This is the main structure of a 35 g indoor quadcopter. Positions are from the craft's centre, in mm.

- Four motors at (±22.98, ±22.98), each with a 3.3 pilot and three M1.4 threads on a 6.6 circle.
- Ring guards around 31 mm propellers, whose tips sweep 11.8 to 13.2 above the motors' seating face.
- Four circuit-board mounts at (0, ±18.03) and (±18.03, 0), for 1.4 tapping screws and silicone grommets of 4.4 outside and 2.8 bore.
- A cell lies along the centre line below the boards and slides in from behind. It is 6.0 to 6.8 thick and up to 10.8 wide. A push-in silicone pad, 6.4 across and 3.2 tall with a 2.6 neck, presses it from above.
- The cell's cap, behind the bay, has a rib on top, 2.0 wide and from 6.6 to 8.0 above the motors' seating face. The frame must stop the rib's front 29.3 behind the centre, where the craft balances.
- The craft falls 2 m onto a hard floor (0.7 J).
- Plan within 92 x 92.
- 10,000 a year, as light as possible.

The drop asks for flex and the mass for low density, so I mould everything as one piece in PP. Separate guards would need joints exactly where the blows land.

Each guard is 3.6 mm tall and about 0.8 mm thick, with a 16.55 mm bore radius at its foot, which leaves about 1.1 mm round a 31 mm propeller. Three curved struts carry each motor seat, which is 1.0 mm thick with a 3.5 mm centre hole for the pilot. Bowed bridges 0.9 mm wide join the guards and bend under an end blow.

The posts are 2.9 mm across, so the 2.8 mm grommets grip them, and have 1.1 mm pilots for the screws.

The cell bay is 11 x 7 mm, with three straps below and two hoops above. The rear hoop is a channel that seats the pad. Straps and hoops are staggered along the cell, so the mould opens without slides. Ramps on their edges let the cell's nose slide past.

CAD program (FreeCAD, mm):

```python
"""Frame. The origin is the craft's centre at floor level: the motors' seating face is at z = 1.5, and the rear lies to +y."""

import math
import FreeCAD as App
import Part
from FreeCAD import Vector

WHEELBASE = 65.0
ARM = WHEELBASE / 2 / math.sqrt(2)
STACK = 25.5  # the standard whoop hole square, turned 45 degrees
POST = STACK / math.sqrt(2)
GUARD_IN, GUARD_OUT, GUARD_RIM = 16.55, 17.35, 18.1  # radii
GUARD_FOOT, GUARD_FLARE, GUARD_TOP = 11.4, 13.5, 15.0
DECK = 14.4  # top of the posts' bosses and ties, and the parting of the mould
RIB = 0.9
SEAT_FOOT, SEAT_TOP, SEAT_R, SEAT_LOBE, SEAT_HOLE = 0.5, 1.5, 3.2, 1.55, 3.5
MOTOR_PCD = 6.6
MOTOR_CLEAR = 1.6
STRUT_TOP_W, STRUT_FOOT_W, STRUT_ROOT_W, STRUT_FLARE = 1.5, 1.22, 2.5, 12.5  # it widens from radius STRUT_FLARE to its seat
BOWL_FLOOR_R = 4.9  # the struts' upper faces lie on a ball, from this radius to the guard's foot
STRUT_LOWER = [(5.2, SEAT_FOOT), (12.8, 3.8), (17.7, GUARD_FOOT)]  # an arc through (radius, height)
BRIDGE_SPAN, BRIDGE_END, BRIDGE_MID, REAR_BRIDGE_END, REAR_BRIDGE_MID = 5.8, 27.4, 26.3, 26.6, 27.6
BOSS_D, BOSS_FOOT, CUP_D, CUP_FLOOR = 5.8, 11.7, 4.5, 14.0
POST_D, POST_TOP, PILOT_D, PILOT_FLOOR = 2.9, 17.6, 1.1, 13.6
STRUT_BLEND, BRIDGE_FLARE = 1.3, 0.3  # where they meet the guards
CELL_H = 6.4
CELL_FOOT = 1.3
CELL_TOP = CELL_FOOT + CELL_H
BAY_W, BAY_H, STRAP, STRAP_W, RAIL_TOP, RAMP = 11.0, 7.0, 0.8, 2.2, 2.6, 0.5
BAY_TOP, BAY_FOOT, HOOP_W = CELL_FOOT + BAY_H, CELL_FOOT - RIB, BAY_W + 2 * STRAP + 0.3
HOOP_Y, HOOP_TAB, HOOP_TAB_FOOT, HANGER_AT, HANGER_FOOT = 8.7, 1.7, 4.6, (9.75, 12.2), 8.2
LOW_STRAPS, PAD_Y = (-5.4, 1.8, 13.7), 7.9  # the cell lies on these straps, and the pad presses between the last two
PAD_D = 6.4
PAD_H = 3.2
PAD_PRESS = 0.8
PAD_NECK = 2.6
PAD_SEAT, PAD_HOOP_W = CELL_TOP - PAD_PRESS + PAD_H, PAD_D + 0.6 + 2 * STRAP
STOP_Y = 29.3
STOP_W = 1.6
STOP_L = 2.0
CORNERS = [(1, 1), (-1, 1), (-1, -1), (1, -1)]


def spun(shape, angle):
    """A copy turned about z."""
    return shape.rotated(Vector(0, 0, 0), Vector(0, 0, 1), angle)


def outline(points):
    """A face through (x, y, z)."""
    return Part.Face(Part.makePolygon([Vector(*p) for p in points + points[:1]]))


def turned(points, seam=0):
    """A solid of revolution about z through (radius, z), with its seam at that angle."""
    profile = outline([(r, 0, z) for r, z in points])
    return spun(profile.revolve(Vector(0, 0, 0), Vector(0, 0, 1), 360), seam)


def radius_arc(start, end, radius):
    """An arc between two (radius, z); it bulges to the left of its run, or to the right if the radius is negative."""
    (x1, z1), (x2, z2) = start, end
    length = math.dist(start, end)
    rise = math.copysign(abs(radius) - math.sqrt(radius ** 2 - length ** 2 / 4), radius) / length
    middle = Vector((x1 + x2) / 2 - rise * (z2 - z1), 0, (z1 + z2) / 2 + rise * (x2 - x1))
    return Part.Arc(Vector(x1, 0, z1), middle, Vector(x2, 0, z2)).toShape()


def tangent_arc(start, end, tangent):
    """An arc that leaves its start along the tangent."""
    chord = end - start
    way = Vector(tangent).normalize() + Vector(chord).normalize()
    return Part.Arc(start, start + way * (chord.Length / way.Length ** 2), end).toShape()


def drafted(level, sizes, height, lean):
    """A rectangle (x, y, width, depth) at that level, run up or down by height; each side leans in by lean."""
    x, y, width, depth = sizes
    sections = []
    for z, less in ((level, 0), (level + height, 2 * lean)):
        a, b = (width - less) / 2, (depth - less) / 2
        sections.append(Part.makePolygon([
            Vector(x - a, y - b, z), Vector(x + a, y - b, z), Vector(x + a, y + b, z), Vector(x - a, y + b, z), Vector(x - a, y - b, z)]))
    return Part.makeLoft(sections, True, True)


def guard_bore():
    """The bell mouth of a guard, from its foot up."""
    return [
        Part.makeLine(Vector(GUARD_IN, 0, GUARD_FOOT), Vector(GUARD_IN + 0.05, 0, GUARD_FLARE)),
        radius_arc((GUARD_IN + 0.05, GUARD_FLARE), (GUARD_RIM - 0.55, GUARD_TOP), 1.8),
    ]


def rotor_room():
    """The bowl inside a guard, down to the struts and the motor seat."""
    foot, head = (BOWL_FLOOR_R, SEAT_TOP), (GUARD_IN, GUARD_FOOT)
    centre = (math.hypot(*head) ** 2 - math.hypot(*foot) ** 2) / (2 * (GUARD_FOOT - SEAT_TOP))
    bowl = radius_arc(foot, head, -math.dist(foot, (0, centre)))
    rest = Part.makePolygon([Vector(r, 0, z) for r, z in ((GUARD_RIM - 0.55, GUARD_TOP), (0, GUARD_TOP), (0, SEAT_TOP), foot)])
    profile = Part.Face(Part.Wire([bowl] + guard_bore() + [rest]))
    return spun(profile.revolve(Vector(0, 0, 0), Vector(0, 0, 1), 360), 60)


def stack_room():
    """The funnel under the boards, down to the tops of the battery cradle's hoops."""
    room = turned([(0, BAY_TOP + STRAP), (11.6, BAY_TOP + STRAP), (14.1, DECK), (0, DECK)])
    return room.cut(Part.makeBox(2 * POST, POST, DECK, Vector(-POST, 0, PAD_SEAT + RIB - DECK)))


def over_bay(front, back, top, width=HOOP_W):
    """A drafted block across the battery cradle, from that height down."""
    return drafted(top, (0, (front + back) / 2, width, back - front), BAY_FOOT - top, 0.01 * top)


def hoop_gaps():
    """The openings between the battery cradle's two hoops, and behind the rear one."""
    spans = ((STRAP_W / 2 - HOOP_Y, PAD_Y - PAD_HOOP_W / 2), (PAD_Y + PAD_HOOP_W / 2, LOW_STRAPS[-1] + STRAP_W / 2 + 0.15))
    return [drafted(DECK, (0, (front + back) / 2, HOOP_W + 0.45, back - front + 0.2), -DECK, 0.2) for front, back in spans]


def motor_seat():
    """A disc with three lobes, and the corners between them rounded."""
    corner = 1.5
    angle = math.acos(((SEAT_R + corner) ** 2 + (MOTOR_PCD / 2) ** 2 - (SEAT_LOBE + corner) ** 2) / ((SEAT_R + corner) * MOTOR_PCD))
    lobe = Vector(MOTOR_PCD / 2, 0, 0)
    out = Vector(math.cos(angle), math.sin(angle), 0)
    centre = out * (SEAT_R + corner)
    side = (centre - lobe).normalize()
    on_disc, on_lobe = out * SEAT_R, lobe + side * SEAT_LOBE
    middle = centre - (out + side).normalize() * corner
    low_disc, low_middle, low_lobe = [Vector(p.x, -p.y, 0) for p in (on_disc, middle, on_lobe)]
    tip = Vector(MOTOR_PCD / 2 + SEAT_LOBE, 0, 0)
    between = Vector(SEAT_R * math.cos(math.pi / 3), SEAT_R * math.sin(math.pi / 3), 0)
    next_disc = App.Rotation(Vector(0, 0, 1), 120).multVec(low_disc)
    edges = []
    for turn in (0, 120, 240):
        rotation = App.Rotation(Vector(0, 0, 1), turn)
        for points in (
            (low_disc, low_middle, low_lobe),
            (low_lobe, tip, on_lobe),
            (on_lobe, middle, on_disc),
            (on_disc, between, next_disc),
        ):
            edges.append(Part.Arc(*[rotation.multVec(p) for p in points]).toShape())
    seat = Part.Face(Part.Wire(edges)).extrude(Vector(0, 0, SEAT_TOP - SEAT_FOOT))
    return seat.translated(Vector(0, 0, SEAT_FOOT))


def guard():
    """One guard with three struts and its motor seat; the first strut points along +x."""
    lower = Part.Arc(*[Vector(r, -STRUT_ROOT_W, z) for r, z in STRUT_LOWER]).toShape()
    upper = [STRUT_LOWER[-1], (GUARD_RIM - 0.15, DECK + 0.1), (4.0, DECK + 0.1), (4.0, SEAT_FOOT), STRUT_LOWER[0]]
    side = Part.Wire([lower, Part.makePolygon([Vector(r, -STRUT_ROOT_W, z) for r, z in upper])])
    strut = Part.Face(side).extrude(Vector(0, 2 * STRUT_ROOT_W, 0))
    sections = []
    for z, width in ((0, STRUT_FOOT_W), (GUARD_TOP, STRUT_TOP_W)):
        root = (width + STRUT_ROOT_W - STRUT_FOOT_W) / 2
        left, right = [
            tangent_arc(Vector(STRUT_FLARE, s * width / 2, z), Vector(MOTOR_PCD / 2, s * root, z), Vector(-1, 0, 0))
            for s in (1, -1)
        ]
        inner = Part.makeLine(Vector(MOTOR_PCD / 2, root, z), Vector(MOTOR_PCD / 2, -root, z))
        outer = Part.makePolygon([
            Vector(STRUT_FLARE, -width / 2, z), Vector(GUARD_RIM, -width / 2, z),
            Vector(GUARD_RIM, width / 2, z), Vector(STRUT_FLARE, width / 2, z)])
        sections.append(Part.Wire([left, inner, right, outer]))
    strut = strut.common(Part.makeLoft(sections, True, True))

    wall = Part.makePolygon([Vector(r, 0, z) for r, z in (
        (GUARD_RIM, DECK), (GUARD_RIM, GUARD_TOP), (GUARD_IN - 0.3, GUARD_TOP),
        (GUARD_IN - 0.3, GUARD_FOOT), (GUARD_OUT, GUARD_FOOT), (GUARD_OUT + 0.07, GUARD_FLARE))])
    flare = radius_arc((GUARD_OUT + 0.07, GUARD_FLARE), (GUARD_RIM, DECK), 1.1)
    ring = Part.Face(Part.Wire([wall, flare])).revolve(Vector(0, 0, 0), Vector(0, 0, 1), 360)
    ring = spun(ring, 121.7)  # the seam lies where a strut and a bridge meet the guard

    x, half, low = GUARD_IN - 0.8, STRUT_TOP_W / 2 - 0.1, GUARD_FOOT - STRUT_BLEND
    left, right = [
        tangent_arc(Vector(x, s * (half + STRUT_BLEND), GUARD_FOOT + 0.1), Vector(x, s * half, low), Vector(0, -s, -0.3))
        for s in (1, -1)
    ]
    bottom = Part.makeLine(Vector(x, half, low), Vector(x, -half, low))
    top = Part.makePolygon([
        Vector(x, -half - STRUT_BLEND, GUARD_FOOT + 0.1), Vector(x, 0, GUARD_FOOT + 0.5), Vector(x, half + STRUT_BLEND, GUARD_FOOT + 0.1)])
    web = Part.Face(Part.Wire([left, bottom, right, top])).extrude(Vector(1.3, 0, 0))

    part = ring.fuse([spun(shape, angle) for angle in (0, 120, 240) for shape in (strut, web)])
    part = part.cut(rotor_room())
    part = part.fuse(motor_seat())
    holes = [Part.makeCylinder(SEAT_HOLE / 2, 2 * SEAT_TOP)]
    for angle in (0, 120, 240):
        holes.append(spun(Part.makeCylinder(MOTOR_CLEAR / 2, 2 * SEAT_TOP, Vector(MOTOR_PCD / 2, 0, 0)), angle))
    return part.cut(holes)


def bridge(end, middle):
    """A bowed bar between two guards, across +y."""
    x = BRIDGE_SPAN + 1
    sections = []
    for z, half in ((GUARD_FOOT, RIB / 2 - 0.05), (GUARD_TOP, RIB / 2)):
        root = half + BRIDGE_FLARE
        sections.append(Part.Wire([
            Part.Arc(Vector(-x, end - root, z), Vector(0, middle - half, z), Vector(x, end - root, z)).toShape(),
            Part.makeLine(Vector(x, end - root, z), Vector(x, end + root, z)),
            Part.Arc(Vector(x, end + root, z), Vector(0, middle + half, z), Vector(-x, end + root, z)).toShape(),
            Part.makeLine(Vector(-x, end + root, z), Vector(-x, end - root, z)),
        ]))
    part = Part.makeLoft(sections, True, True)
    room = turned([(0, 0), (GUARD_IN + 0.3, 0), (GUARD_IN + 0.3, GUARD_FLARE), (GUARD_RIM - 0.3, GUARD_TOP), (0, GUARD_TOP)])
    return part.cut([room.translated(Vector(side * ARM, ARM, 0)) for side in (-1, 1)])


def post():
    """A screw post on +y, with the cup for its grommet and a tie to each of the two guards."""
    reach = math.hypot(ARM, ARM - POST) - GUARD_OUT + 0.3
    angle = math.degrees(math.atan2(ARM - POST, ARM))
    tie = drafted(DECK, (reach / 2, 0, reach, RIB), BOSS_FOOT - DECK, 0.04)
    boss = turned([(0, BOSS_FOOT), (BOSS_D / 2 - 0.05, BOSS_FOOT), (BOSS_D / 2, DECK), (0, DECK)], angle)  # the seam lies in a tie
    part = boss.fuse([spun(tie, angle), spun(tie, 180 - angle)])
    part = part.cut(Part.makeCylinder(CUP_D / 2, 1, Vector(0, 0, CUP_FLOOR)))
    part = part.fuse(turned([(0, CUP_FLOOR), (POST_D / 2, CUP_FLOOR), (POST_D / 2 - 0.05, POST_TOP - 0.2), (POST_D / 2 - 0.2, POST_TOP), (0, POST_TOP)]))
    part = part.cut(turned([(0, BOSS_FOOT), (BOSS_D / 2 - RIB, BOSS_FOOT), (BOSS_D / 2 - RIB - 0.05, PILOT_FLOOR - 0.7), (0, PILOT_FLOOR - 0.7)]))
    part = part.cut(turned([(0, PILOT_FLOOR), (PILOT_D / 2 - 0.03, PILOT_FLOOR), (PILOT_D / 2 + 0.02, POST_TOP - 0.2), (PILOT_D / 2 + 0.15, POST_TOP), (0, POST_TOP)]))
    return part.translated(Vector(0, POST, 0))


def cell_stop():
    """The finger under the rear bridge, which stops the rib on the cell's cap; any cell that the bay takes passes under it."""
    return drafted(DECK, (0, STOP_Y - STOP_L / 2 + 0.03, STOP_W, STOP_L + 0.06), BAY_TOP + 0.1 - DECK, 0.07)


def battery_cradle():
    """Two rails with three straps under the cell and two hoops over it, hung from the guards; the rear hoop is a channel that seats the pad.
    Straps and hoops lie apart along the cell, so that they draw, and each edge that its nose meets is a ramp."""
    inner, front, back = BAY_W / 2, -HOOP_Y - STRAP_W / 2, LOW_STRAPS[-1] + STRAP_W / 2
    run = math.dist((inner + STRAP / 2, HOOP_Y), HANGER_AT)
    hanger = outline([(0, -RIB, RAIL_TOP + 1.5), (run, -RIB, HANGER_FOOT), (run, -RIB, DECK), (0, -RIB, DECK)]).extrude(Vector(0, 2 * RIB, 0))
    hanger = hanger.common(drafted(DECK, (run / 2, 0, run + 0.5, RIB + 0.15), -DECK, 0.15))
    hangers = []
    for sx, sy in CORNERS:
        foot, head = Vector(sx * (inner + STRAP / 2), sy * HOOP_Y, 0), Vector(sx * HANGER_AT[0], sy * HANGER_AT[1], 0)
        angle = math.degrees(math.atan2(head.y - foot.y, head.x - foot.x))
        hangers.append(spun(hanger, angle).translated(foot))
    part = Part.makeCompound(hangers).cut(stack_room())
    part = part.fuse(over_bay(front - HOOP_TAB, front + STRAP_W + 0.3, BAY_TOP + STRAP))
    part = part.cut(drafted(HOOP_TAB_FOOT, (0, front - HOOP_TAB, 2 * BAY_W, 2 * HOOP_TAB), -HOOP_TAB_FOOT, -0.05))
    part = part.fuse(over_bay(PAD_Y - PAD_HOOP_W / 2 - 0.3, PAD_Y + PAD_HOOP_W / 2 + 0.3, PAD_SEAT + RIB))
    part = part.cut(hoop_gaps())
    part = part.cut(drafted(BAY_TOP, (0, PAD_Y, BAY_W, PAD_HOOP_W - 2 * STRAP), PAD_SEAT - BAY_TOP, 0.03))
    part = part.cut(Part.makeCylinder(PAD_NECK / 2, RIB, Vector(0, PAD_Y, PAD_SEAT)))
    part = part.fuse(over_bay(front + 1, back, RAIL_TOP, HOOP_W - 0.04))

    y = -back - 1
    bay = outline([(-inner - 0.08, y, 0), (inner + 0.08, y, 0), (inner, y, BAY_TOP), (-inner, y, BAY_TOP)])
    part = part.cut(bay.extrude(Vector(0, 2 * (back + 1), 0)))

    x = inner - 0.1
    ramps = []
    for y in (front + STRAP_W, PAD_Y - PAD_HOOP_W / 2 + STRAP, PAD_Y + PAD_HOOP_W / 2):
        ramp = outline([(-x, y + 0.15, BAY_TOP - 0.1), (-x, y + 0.15, BAY_TOP + RAMP + 0.15), (-x, y - RAMP - 0.1, BAY_TOP - 0.1)])
        ramps.append(ramp.extrude(Vector(2 * x, 0, 0)))
    part = part.cut(ramps)

    mouth = outline([(-inner, back - 2 * RAMP, 0), (inner, back - 2 * RAMP, 0), (inner + RAMP, back, 0), (-inner - RAMP, back, 0)])
    part = part.cut(mouth.extrude(Vector(0, 0, RAIL_TOP)))

    x = inner + STRAP - 0.1
    straps = []
    for y in LOW_STRAPS:
        a, b = y - STRAP_W / 2, y + STRAP_W / 2 - 0.1
        strap = outline([(-x, a, BAY_FOOT), (-x, b, BAY_FOOT), (-x, b, CELL_FOOT - RAMP), (-x, b - 2 * RAMP, CELL_FOOT), (-x, a, CELL_FOOT)])
        straps.append(strap.extrude(Vector(2 * x, 0, 0)))
    return part.fuse(straps)


def make_frame():
    one_guard = guard().translated(Vector(WHEELBASE / 2, 0, 0))
    guards = [spun(one_guard, angle) for angle in (45, 135, 225, 315)]
    one_bridge = bridge(BRIDGE_END + 0.4, BRIDGE_MID)
    bridges = [spun(one_bridge, angle) for angle in (90, 180, 270)]
    bridges.append(bridge(REAR_BRIDGE_END - 0.4, REAR_BRIDGE_MID))
    one_post = post()
    posts = [spun(one_post, angle) for angle in (0, 90, 180, 270)]
    frame = guards[0].multiFuse(guards[1:] + bridges + posts + [battery_cradle(), cell_stop()])
    return frame.removeSplitter()


result = make_frame()
Part.show(result)
```
